Electronics in a spraying drone's nose need a removable roof that sheds spray and lets satellite signals in; x is right as seen from the front, y rearward from the craft's centre, z up from the ground. M3 threads wait in a floor at z = 345, at (±58, −370) and (±122, −270), and in a deck at z = 388, at (±131, −170) and (±100, −172), while a 52 mm antenna at (−48, −186) reaches z = 472. Its lower edge meets a nose shell along a line that climbs from z = 347 at y = −395 to 390 at y = −231, and behind lies an 8 mm foam strip on the deck at y = −139, just ahead of a tank at −131; folded 40 mm arm tubes pass above its sides, their axes at (±185, −181, 447), and 1,500 are wanted a year.

A metal roof would blind the antenna, so it is plastic, and ASA because it keeps its strength and colour in the sun. At 1,500 a year one injection mould pays.

The skin is 2.5 mm thick. The mould opens upward, so the sides lean 1.5° and nothing undercuts. The crown rises to z = 499 over the antenna in three ridges with valleys between, which stiffen a thin skin. Outboard it falls to low wings that stay under the folded tubes.

Eight screws hold it, at two heights. Each stands at the bottom of a well that reaches down to its plate: 6.2 mm wide to pass the screw's head, with a 1.6 mm wall and a 3 mm floor. The screws are therefore short, and the wells carry the load to the plates instead of bending the skin.

The rear edge ends at z = 394, so it presses the foam by 2 mm and keeps out what runs down the tank. The roof has no louvres. Even small slots, 7 × 2.4 mm, would open straight up in its slopes, and spray and rain would fall through them onto the deck. Air passes instead under the side edges behind the nose shell, which stand 3 to 6 mm above the deck.

CAD program (build123d, mm):

```python
"""Canopy."""

import functools
import math
from build123d import *

PLATE = 3
RAIL_H = 40
FRONT_Z = 365
FLOOR_TOP = FRONT_Z - RAIL_H / 2
DECK_TOP = FLOOR_TOP + RAIL_H + PLATE
DRAFT = 1
WALL = 2.5
CANOPY_PLAN = [(54, -398), (135, -295), (138, -225), (178, -168), (173, -153), (140, -138)]
SEAM = [(-420, 347), (-395, 347), (-357, 374), (-295, 378), (-225, 391), (-166, 394), (-120, 394)]
CANOPY_ROWS = [(-408, 375, 374, (80, 367), (110, 357), 348, 332), (-372, 395, 392, (80, 383), (110, 372), 361, 342),
               (-335, 417, 414, (82, 404), (110, 390), 378, 356), (-297, 441, 437, (84, 431), (112, 411), 394, 366),
               (-262, 464, 451, (80, 456), (113, 422), 402, 371), (-228, 486, 469, (75, 478), (112, 432), 410, 378),
               (-196, 499, 487, (71, 492), (108, 442), 419, 388), (-163, 496, 486, (71, 489), (108, 446), 426, 397),
               (-130, 487, 477, (71, 480), (108, 440), 421, 394)]
VALLEY_X, CANOPY_ROUND = 38, 5
CANOPY_WELLS = [(58, -370, FLOOR_TOP), (122, -270, FLOOR_TOP), (131, -170, DECK_TOP), (100, -172, DECK_TOP)]
WELL_D, WELL_WALL, WELL_FLOOR = 6.2, 1.6, 3
X = Vector(1, 0, 0)
Z = Vector(0, 0, 1)
CLEAR = {3: 3.4, 4: 4.5, 5: 5.5, 6: 6.6}


def both(points):
    return [(side * p[0], *p[1:]) for p in points for side in (-1, 1)]


def whole(half):
    """A closed outline from its right half, which runs from front to back."""
    return [*half, *((-x, y) for x, y in reversed(half))]


def rod(d, start, end, mode=Mode.ADD, end_d=None):
    """A cylinder, or a cone that ends at end_d."""
    run = Vector(end) - Vector(start)
    plane = Plane(start, z_dir=run)
    add(Solid.make_cone(d / 2, end_d / 2, run.length, plane) if end_d else Solid.make_cylinder(d / 2, run.length, plane), mode=mode)


def bore(d, start, end, end_d=None):
    rod(d, start, end, Mode.SUBTRACT, end_d)


def outline(points, plane=Plane.XY, radius=0):
    """A sketch of straight sides, its corners rounded."""
    turn = sum(a[0] * b[1] - b[0] * a[1] for a, b in zip(points, [*points[1:], points[0]]))
    with BuildSketch(plane) as sketch:
        Polygon(*(points if turn > 0 else points[::-1]), align=None)
        if radius:
            fillet(sketch.vertices(), radius)
    return sketch.sketch


def inset(points, by):
    """The corners of a counter-clockwise outline whose sides have moved in."""
    corners = []
    for a, b, c in zip([points[-1], *points], points, [*points[1:], points[0]]):
        first, second = (Z.cross(Vector(q) - Vector(p)).normalized() for p, q in ((a, b), (b, c)))
        corners.append(tuple(Vector(b) + (first + second) * (by / (1 + first.dot(second))))[:2])
    return corners


def lean(height, angle=DRAFT):
    return height * math.tan(math.radians(angle))


def canopy_section(row, depth):
    """The crown across the canopy at one row, lowered by a wall of that depth."""
    y, ridge, valley, (side_x, side_z), (shoulder_x, shoulder_z), flank, wing = row
    half = [(0, ridge), (14, valley + 0.5 * (ridge - valley)), (VALLEY_X, valley), (side_x - 15, valley + 0.55 * (side_z - valley)), (side_x, side_z),
            (side_x + 0.4 * (shoulder_x - side_x), side_z - 0.4 * (side_z - shoulder_z)), (shoulder_x, shoulder_z), (138, flank), (164, (flank + wing) / 2), (190, wing)]
    k = CANOPY_ROWS.index(row)
    before, after = CANOPY_ROWS[max(k - 1, 0)], CANOPY_ROWS[min(k + 1, len(CANOPY_ROWS) - 1)]
    climb = (after[1] - before[1]) / (after[0] - before[0])
    line = [*((-x, z) for x, z in half[:0:-1]), *half]
    slopes = [(line[min(i + 1, len(line) - 1)][1] - line[max(i - 1, 0)][1]) / (line[min(i + 1, len(line) - 1)][0] - line[max(i - 1, 0)][0]) for i in range(len(line))]
    points = [Vector(x, y, z - depth * math.sqrt(1 + slope ** 2 + climb ** 2)) for (x, z), slope in zip(line, slopes)]
    corners = [points[-1], Vector(190, y, 300), Vector(-190, y, 300), points[0]]
    return Wire([Edge.make_spline(points, parameters=list(range(len(points)))), *(Edge.make_line(a, b) for a, b in zip(corners, corners[1:]))])


def walls(levels, radius):
    """A body with flat sides through outlines (corners, z)."""
    return Solid.make_loft([outline(corners, Plane.XY.offset(z), radius).face().outer_wire() for corners, z in levels], ruled=True)


def under_seam(lift=0.0):
    """All that lies below the seam between canopy and nose."""
    return Solid.extrude(outline([(SEAM[0][0] - 60, SEAM[0][1] + lift), *((y, z + lift) for y, z in SEAM[1:-1]), (SEAM[-1][0] + 60, SEAM[-1][1] + lift), (SEAM[-1][0] + 60, 200), (SEAM[0][0] - 60, 200)],
                                 Plane.YZ.offset(-260)).face(), 520 * X)


@functools.cache
def canopy_body(depth):
    """The canopy as a solid, its faces moved in by depth."""
    plan = whole(CANOPY_PLAN)
    with BuildPart() as part:
        add(walls([(inset(plan, depth - lean(50, 1.5)), 330), (inset(plan, depth + lean(130, 1.5)), 510)], 6 - depth))
        add(Solid.make_loft([canopy_section(row, depth) for row in CANOPY_ROWS]), mode=Mode.INTERSECT)
        fillet(part.faces().sort_by(SortBy.AREA)[-2:].sort_by(Axis.Z)[-1].edges(), CANOPY_ROUND - depth)
    return part.part


def well(x, y, foot, way, wall, length=130):
    """A screw well that stands on foot and opens toward way along z: its bore (wall 0) or its outside."""
    start = foot + way * WELL_FLOOR * (1 - wall / WELL_WALL)
    return Solid.make_cone(WELL_D / 2 + wall, WELL_D / 2 + wall + lean(length, 0.6), length, Plane((x, y, start), z_dir=way * Z))


with BuildPart() as part:
    add(canopy_body(0))
    add(under_seam(), mode=Mode.SUBTRACT)
    add(canopy_body(WALL).cut(*(well(x, y, z, 1, WELL_WALL) for x, y, z in both(CANOPY_WELLS))), mode=Mode.SUBTRACT)
    for x, y, z in both(CANOPY_WELLS):
        add(well(x, y, z, 1, WELL_WALL) & under_seam())
        add(well(x, y, z, 1, 0), mode=Mode.SUBTRACT)
        bore(CLEAR[3], (x, y, z), (x, y, z + WELL_FLOOR))

result = part.part
```
